- Stub axle that carries one wheel of a duct crawler and takes its drive from a spur gear.
- Datum: inboard face of the inner bearing; sizes count outward in mm.
- Two 6901 bearings (12 x 24 x 6) at 0 to 6 and 8 to 14. The outer one is fitted from the wheel's end.
- Gear: bore 12, keyway for a 4 mm key, from -10.5 to 0. It must not creep inboard.
- Lip seal 12 x 24 x 5 at 16 to 21, pushed on from the wheel's end.
- Wheel hub: 9 mm square hole with R1.6 corners from 22.7 to 31, where its floor rests on the axle's end. An M5 screw through the floor holds it.
- Worst load: 150 N radial at 22, 100 N sideways at the tyre's foot, 50 below the axis, and 7 N·m of torque.
- Wet and dusty outside, greased inside.
- 40 a year.

Water reaches the wheel's end, so the axle is turned from stainless 303, which machines freely.

A 15 mm collar, 2 mm wide, fills the gap between the bearings and locates both. Their seats are 12.01 for a light press. The gear sits on 11.97 with a keyseat 8 mm long, and a circlip groove at its inboard face stops it creeping.

The seal's land is 11.95, so the outer bearing slips over it without scoring it. Outboard of the land a 25° cone runs down to an 8.84 mm neck; its flanks would meet at 8.6, but the root is rounded to R0.6. The lip first passes the square and then climbs the cone instead of meeting an edge.

The square is 8.97 across and ends at 31, with an M5 thread 10 mm deep.

The neck, hollowed by that thread, is the weakest section. The sideways load bends it with 100 x 50 = 5 N·m, or 82 MPa; 7 N·m of torque adds 57 MPa of shear. Together that is about 130 MPa, which 303 bears.

The model, in OpenSCAD:

```openscad
// Axle, along z, which counts outward; the brief's datum, the inboard face of the inner bearing, is at z = 68.

$fn = 96;
eps = 0.01;

CLIP_GROOVE_D = 11.5;  // DIN 471, for a shaft of 12
CLIP_T = 1;
CLIP_PLAY = 0.1;
KEY_DEPTH = 2.5;  // DIN 6885: depth in the shaft
BEARING_W = 6;  // 6901
SLIP = 0.03;
RUN = 0.05;
JOURNAL = 0.01;
AXLE_D = 12;
AXLE_KEY = 4;
COLLAR_D = 15;
GEAR_X = 57.5;
BEARING_X = [68, 76];
AXLE_END = 99;
AXLE_CLIP_X = BEARING_X[1] + BEARING_W;
AXLE_LAND_D = AXLE_D - RUN;
AXLE_LAND_X = [AXLE_CLIP_X + 0.5, 87];  // the bearing slips over the seal's land without touching it
// the square's flats run out in a neck, from which a cone leads the lip up to its land
AXLE_LEAD = 25;
AXLE_NECK_D = 8.6;
AXLE_NECK_R = 0.6;
KEY_X = 66.5;
KEY_L = 8;
CLIP_EDGE = 1.4;
WHEEL_SQUARE = 9;
WHEEL_SQUARE_R = 1.6;

// wheel screw, M5
SCREW_D = 5;
SCREW_DEPTH = 10;
SCREW_PITCH = 0.8;
SCREW_CORE_D = 4.2;
SCREW_CORE_DEPTH = SCREW_DEPTH + 2 * SCREW_PITCH;

AXLE_NECK_X = AXLE_LAND_X[1] + (AXLE_LAND_D - AXLE_NECK_D) / 2 / tan(AXLE_LEAD);

clip_start = GEAR_X - CLIP_T - CLIP_PLAY;
start = clip_start - CLIP_EDGE;
start_chamfer = 0.3;
end_chamfer = 1;

// The half section of the stepped round, with its end chamfers.
module steps() {
    seat_r = (AXLE_D - SLIP) / 2;
    journal_r = (AXLE_D + JOURNAL) / 2;
    land_r = AXLE_LAND_D / 2;
    polygon([
        [0, start],
        [seat_r - start_chamfer, start],
        [seat_r, start + start_chamfer],
        [seat_r, BEARING_X[0]],
        [journal_r, BEARING_X[0]],
        [journal_r, BEARING_X[0] + BEARING_W],
        [COLLAR_D / 2, BEARING_X[0] + BEARING_W],
        [COLLAR_D / 2, BEARING_X[1]],
        [journal_r, BEARING_X[1]],
        [journal_r, AXLE_LAND_X[0]],
        [land_r, AXLE_LAND_X[0]],
        [land_r, AXLE_END - end_chamfer],
        [land_r - end_chamfer, AXLE_END],
        [0, AXLE_END]
    ]);
}

// The neck's half section, a rounded vee that opens outside the shaft.
module neck() {
    reach = 6;
    translate([AXLE_NECK_D / 2, AXLE_NECK_X])
        offset(r = AXLE_NECK_R) offset(delta = -AXLE_NECK_R)
            polygon([[0, 0], [reach, -reach / tan(AXLE_LEAD)], [reach, reach]]);
}

module clip_groove() {
    translate([CLIP_GROOVE_D / 2, clip_start])
        square([COLLAR_D, GEAR_X - clip_start]);
}

module keyseat() {
    hull()
        for (z = [KEY_X - KEY_L + AXLE_KEY / 2, KEY_X - AXLE_KEY / 2])
            translate([AXLE_D / 2 - KEY_DEPTH, 0, z])
                rotate([0, 90, 0])
                    cylinder(d = AXLE_KEY, h = AXLE_D / 2 + KEY_DEPTH);
}

module wheel_square(play = 0) {
    offset(r = WHEEL_SQUARE_R)
        square(WHEEL_SQUARE - play - 2 * WHEEL_SQUARE_R, center = true);
}

module screw_hole() {
    translate([0, 0, AXLE_END])
        rotate([180, 0, 0])
            rotate_extrude()
                polygon([
                    [0, -eps],
                    [SCREW_D / 2, -eps],
                    [SCREW_D / 2, SCREW_DEPTH],
                    [SCREW_CORE_D / 2, SCREW_DEPTH],
                    [SCREW_CORE_D / 2, SCREW_CORE_DEPTH],
                    [0, SCREW_CORE_DEPTH + SCREW_CORE_D / 2 / tan(59)]
                ]);
}

difference() {
    rotate_extrude()
        difference() {
            steps();
            neck();
            clip_groove();
        }
    keyseat();
    translate([0, 0, AXLE_NECK_X])
        linear_extrude(AXLE_END - AXLE_NECK_X + eps)
            difference() {
                circle(d = COLLAR_D);
                wheel_square(SLIP);
            }
    screw_hole();
}
```
